A drone drops its cargo by letting a hook fall open. The hook is hinged at one end and rests on a sliding pin at the other.

Datum: the pin's axis (x); z up.
- Hinge: 8 mm pivot across the housing, at x = 22, z = 4.
- Pin: 11.95 mm in diameter, with its tip at x = -30 and the last 1 mm chamfered. It moves 10 mm toward -x to release.
- Housing slot: 12.4 mm wide, roof at z = 12.5, closed at x = -43.
- The sling ring, of 10 mm steel rod, lies across the hook between x = -11 and x = 11. The roof there is at z = 26.
- Load 2,000 N. The pin should carry little more than half.
- After release it must hang straight down and swing no further.
- Rain, mud, no regular greasing.
- 50 a year.

Contact on the pin decides the material. With the ring's rod at its worst place, x = -6, the pin carries 2,000 x 28/53 = 1,060 N. That lies on a line about 5 mm long, and the contact pressure is roughly 1,100 MPa. Soft stainless would dent and drag. I mill the hook from 420 stainless and harden it to 44 HRC.

It is 12 mm thick, free in the 12.4 mm slot. The middle, under the ring, is 16 mm deep. The nose is cut back to 6 mm to lie on top of the pin, and a 6.5 mm radius eases the step. Even if the pin bears only at the nose's end, bending there is about 130 MPa.

The nose ends at x = -36, so it overlaps the pin by 6 mm. The pin's 10 mm stroke clears it by 4 mm.

The tail reaches 8.5 mm past the pivot. One corner is round, to turn under the roof. The other is square and meets the roof when the hook hangs straight down.

The model, in CadQuery:

```python
"""Load hook."""

import cadquery as cq

LOAD_PIN_D = 12
LOAD_PIN_TIP = -30
LOAD_PIN_PLAY = 0.05
CLEVIS_GAP = 22
HOOK_W = 12
HOOK_R = 8
HOOK_X = 22
HOOK_Z = 4
HOOK_NOSE_X = -36
HOOK_PIN_D = 8
HOOK_ROOF = HOOK_Z + HOOK_R + 0.5
HOOK_HOLE = HOOK_PIN_D + 0.1


def near(x, z):
    """The edge across the hook that lies nearest to this corner of its profile."""
    return cq.selectors.NearestToPointSelector((x, 0, z))


top, under, rest = HOOK_Z + HOOK_R, HOOK_Z - HOOK_R, (LOAD_PIN_D - LOAD_PIN_PLAY) / 2
tail, chin = HOOK_X + HOOK_ROOF - HOOK_Z, (LOAD_PIN_TIP + 5, rest)  # the tail's corner meets the roof of the slot when the hook hangs

result = (
    cq.Workplane("XZ")
    .polyline([(HOOK_NOSE_X, top), (HOOK_NOSE_X, rest), chin, (-CLEVIS_GAP / 2, under), (tail, under), (tail, top)])
    .close()
    .moveTo(HOOK_X, HOOK_Z)
    .circle(HOOK_HOLE / 2)
    .extrude(HOOK_W / 2, both=True)
    .edges(near(tail, top))
    .fillet(tail - HOOK_X)
    .edges(near(*chin) + near(-CLEVIS_GAP / 2, under))
    .fillet(6.5)
    .edges(near(HOOK_NOSE_X, top))
    .fillet(4)
)
```
